An end cap holds six stacks of sliding spring strips and has depth for eight strips in each. Only seven are fitted, and the loose room would let them rattle. One piece should fill it in all six pockets. Ten are needed a year.

- The pockets are 11.5 mm wide, at 16 mm pitch, and open at the bottom (y = 0).
- Behind the seven strips 2.2 mm of depth is free. The strips still need about 0.4 mm of play.
- Above y = 12.5 the ribs between the pockets end, and the space is open from side to side up to the roof at y = 20.
- M3 screws cross that space from front to rear at y = 14.5, midway between neighbouring pockets.
- The rearmost strips slide along the piece at every lift and must not catch on it. It carries no other load.

Six loose slips would be easy to lose, so I join them into a comb. Each tooth is as wide and thick as a strip, 11.1 × 1.8 mm, which leaves the 0.4 mm of play.

The teeth are 19.8 mm long and end 0.2 mm below the roof. Their common back lies only between y = 16.2 and 19.8, so the screws pass below it between the teeth. Once the screws are in, they also keep the comb from dropping out.

At the open end, the edge that faces the strips has a 1 mm chamfer, so that they slide over it without catching. The comb is printed from PA12 powder, as ten a year do not pay for a mould. If all six stacks have equally fewer strips, more combs go in behind one another.

The part in FreeCAD (millimetres):

```python
"""Top cap packing."""

import FreeCAD as App
import Part
from FreeCAD import Vector

BEAM_T = 1.8
BEAM_W = 11.1
BACK_PITCH = 16
BACK_STACKS = [(i - 2.5) * BACK_PITCH for i in range(6)]
THREAD = {3: (0.5, 2.5, 3.4), 4: (0.7, 3.3, 4.5), 5: (0.8, 4.2, 5.5)}
CAP_H = 22
CAP_SCREW_Y = 14.5
CAP_ROOF = 2
CAP_PLAY = 0.4
CAP_MOUTH = 1
stacks = BACK_STACKS

top, back = CAP_H - CAP_ROOF - CAP_PLAY / 2, CAP_SCREW_Y + THREAD[3][2] / 2
teeth = [Part.makeBox(BEAM_W, top, BEAM_T, Vector(x - BEAM_W / 2, 0, 0)) for x in stacks]
bar = Part.makeBox(2 * stacks[-1], top - back, BEAM_T, Vector(-stacks[-1], back, 0))
comb = bar.multiFuse(teeth).removeSplitter()
mouth = [e for e in comb.Edges if e.CenterOfMass.y < 0.01 and e.CenterOfMass.z < 0.01]
comb = comb.makeChamfer(CAP_MOUTH, mouth)

result = comb
Part.show(result)
```
